Please design the floor of a small racing-type quadcopter. We need 3,000 a year.

Datum: middle of the body, x towards the tail, y across. Four arms, 15 mm wide at the root, lie on top at 51.2° to x. M3 screws pass up through floor and arms at (±5.1, ±6.5), (±15.25, ±15.25) and (±18.1, ±23.5). M3 screws also hold posts at (-59.5, ±19.5), (-29, ±15), (29.5, ±15) and (64.5, ±10).

Two upright plates, 2 mm thick and centred on y = ±15, stand on the floor. Their feet run from x = -70 to -64 and from -46.5 to -38.5, and reach 1.9 mm down. They must stand square without screws. A deck lies on the posts, 30 mm above the floor; it clamps the uprights and has 2.1 mm slots for them too.

A knock on an arm presses its inner end down with about 510 N near the innermost screw. Small radio parts are tied down towards the tail. Keep it light; it lands on grass and stones.

The floor has to be stiff under the arms and light elsewhere. I rout it from 2 mm carbon and epoxy sheet, a plain weave with the fibres along and across the body. Phenolic laminate does only for a fit sample.

Four lobes reach out to y = ±29.8 under the arms. They leave 4.7 mm of plate beyond the outermost screw holes. Behind the arms the plate narrows towards the tail, and windows take out weight. Two 3 x 2 mm slots near the tail take cable ties for the radio parts.

All screw holes are 3.2 mm, plain. The slots for the uprights are 2.1 mm wide and 0.1 mm longer than the feet. A round cutter can't leave square ends, so a 1.7 mm cross cut at each end lets the flat end of a foot bear on a flat face. In these slots alone an upright can lean about 3.6°, 0.1 mm in the 1.6 mm above the chamfer of its foot; the deck's slots, 30 mm up, bring it to within about 0.6° of square. That is 0.1 mm of play in the slots and 0.2 mm that the deck can shift on the posts' screws, 0.1 mm at each end. The upper edge of the outline is chamfered 0.3 mm.

The model, in FreeCAD:

```python
"""Bottom plate."""

import math

import FreeCAD as App
import Part
from FreeCAD import Vector

PLATE_T = 2
PLATE_CHAMFER = 0.3  # on the outline's upper edge; the uprights' feet have it too, so their ends are flat for 1.4 mm
SCREW_HOLE = 3.2  # ISO 273, fine series
POSTS = [(-59.5, 19.5), (-29, 15), (29.5, 15), (64.5, 10)]
INNER_SCREW = (5.1, 6.5)
OUTER_SCREW = (18.1, 23.5)
STACK = 30.5  # flight controller pattern, 30.5 x 30.5 M3
STACK_SCREW = (STACK / 2, STACK / 2)
ROOT_HOLES = [INNER_SCREW, STACK_SCREW, OUTER_SCREW]  # all three run through floor and arm
BAY_W = 28  # standard 28 mm FPV camera
CHEEK_Y = (BAY_W + PLATE_T) / 2
TAB_PLAY = 0.1  # of a tab in its slot, along and across
TAB_SLOT_W = PLATE_T + TAB_PLAY
RELIEF_D = 1.7  # width of the cross cuts at a slot's ends, so that flat faces bear
FLOOR_TABS = [(-70, -64), (-46.5, -38.5)]
BOTTOM_HALF = [
    (-79.5, 0, 1.5), (-74.4, 10.5, 1.2), (-76.7, 14.2, 1), (-73.8, 19, 1), (-66, 19, 2), (-61.8, 23.2, 2), (-57, 23.2, 2),
    (-52.7, 18.6, 2), (-30.5, 18.6, 4),
    (-21.5, 29.8, 2),  # under the arm
    (-13.3, 29.8, 1), (-5, 19.8, 3), (5, 19.8, 3), (13.3, 29.8, 1),
    (21.5, 29.8, 2), (29, 19.8, 2),  # under the arm
    (33, 19.3, 2), (35.5, 15.5, 2), (60.3, 12.8, 2), (62.7, 14.6, 1.5), (67.2, 13.6, 1.5), (69.4, 7.3, 1.5), (63.5, 4.8, 2)]
CHEVRON_HALF = [(-73, 0, 1), (-66.5, 6.6, 1.5), (-53.8, 8.9, 0.8), (-61.2, 0, 0.8)]
DIAMOND_HALF = [(-55.6, 0, 0.8), (-50.8, 5.1, 0.8), (-38.8, 0, 0.8)]
BAY_HOLE_X = -30.3
BAY_HOLE_D = 2.5
REAR_WINDOWS = [[(18.3, 1.6, 0.8), (34.5, 1.6, 1), (40, 8.5, 0.8), (31.5, 8.5, 1.5)],
                [(38.8, 1.6, 0.8), (54.3, 1.6, 1), (54.3, 3.8, 1), (44.3, 8.7, 1)]]
TIE_SLOT_AT = (58.5, 6.3)
TIE_SLOT = (3, 2)
SIDES = (-1, 1)


def flipped(corners):
    """The same corners on the other side of the long axis, in the opposite order."""
    return [(x, -y, *rest) for x, y, *rest in reversed(corners)]


def whole(half):
    return half + flipped([corner for corner in half if corner[1]])


def pairs(*points):
    return [(x, side * y) for x, y in points for side in SIDES]


def fours(*points):
    return [(end * x, y) for x, y in pairs(*points) for end in SIDES]


def shape(corners):
    """A polygon whose corners each have their own radius."""
    points = [Vector(x, y, 0) for x, y, radius in corners]
    arcs = []
    for i, (x, y, radius) in enumerate(corners):
        corner = points[i]
        to_last = (points[i - 1] - corner).normalize()
        to_next = (points[(i + 1) % len(points)] - corner).normalize()
        half_angle = to_last.getAngle(to_next) / 2
        setback = radius / math.tan(half_angle)
        inward = (to_last + to_next).normalize()
        arcs.append((corner + to_last * setback,
                     corner + inward * (radius / math.sin(half_angle) - radius),
                     corner + to_next * setback))
    edges = []
    for i, arc in enumerate(arcs):
        edges.append(Part.LineSegment(arcs[i - 1][2], arc[0]).toShape())
        edges.append(Part.Arc(*arc).toShape())
    return Part.Face(Part.Wire(edges))


def slot(start, end, width):
    """A slot with round ends centred on start and end."""
    along = (end - start).normalize() * (width / 2)
    across = Vector(-along.y, along.x, 0)
    return Part.Face(Part.Wire([
        Part.LineSegment(start - across, end - across).toShape(),
        Part.Arc(end - across, end + along, end + across).toShape(),
        Part.LineSegment(end + across, start + across).toShape(),
        Part.Arc(start + across, start - along, start - across).toShape()]))


def tab_slots(start, end):
    """A slot under each side plate for a tab from start to end. A cross cut at each end squares it for the tab's end face."""
    middle, reach = (start + end) / 2, (end - start + TAB_PLAY - RELIEF_D) / 2
    faces = []
    for x, y in pairs((middle, CHEEK_Y)):
        faces.append(Part.makePlane(2 * reach, TAB_SLOT_W, Vector(x - reach, y - TAB_SLOT_W / 2, 0)))
    half = (PLATE_T - 2 * PLATE_CHAMFER) / 2
    for x, y in pairs((middle - reach, CHEEK_Y), (middle + reach, CHEEK_Y)):
        faces.append(slot(Vector(x, y - half, 0), Vector(x, y + half, 0), RELIEF_D))
    return faces


up = Vector(0, 0, PLATE_T)
plate = shape(whole(BOTTOM_HALF)).extrude(up)
plate = plate.makeChamfer(PLATE_CHAMFER, [e for e in plate.Edges if e.CenterOfMass.z > PLATE_T - 0.01])

openings = [shape(whole(CHEVRON_HALF)), shape(whole(DIAMOND_HALF))]
for window in REAR_WINDOWS:
    openings.append(shape(window))
    openings.append(shape(flipped(window)))
tie_length, tie_width = TIE_SLOT
tie_half = (tie_length - tie_width) / 2
for x, y in pairs(TIE_SLOT_AT):
    openings.append(slot(Vector(x - tie_half, y, 0), Vector(x + tie_half, y, 0), tie_width))
for tab in FLOOR_TABS:
    openings.extend(tab_slots(*tab))
cutters = [face.extrude(up) for face in openings]

for x, y in pairs(*POSTS) + fours(*ROOT_HOLES):
    cutters.append(Part.makeCylinder(SCREW_HOLE / 2, PLATE_T, Vector(x, y, 0)))
cutters.append(Part.makeCylinder(BAY_HOLE_D / 2, PLATE_T, Vector(BAY_HOLE_X, 0, 0)))

result = plate.cut(cutters).removeSplitter()
Part.show(result)
```
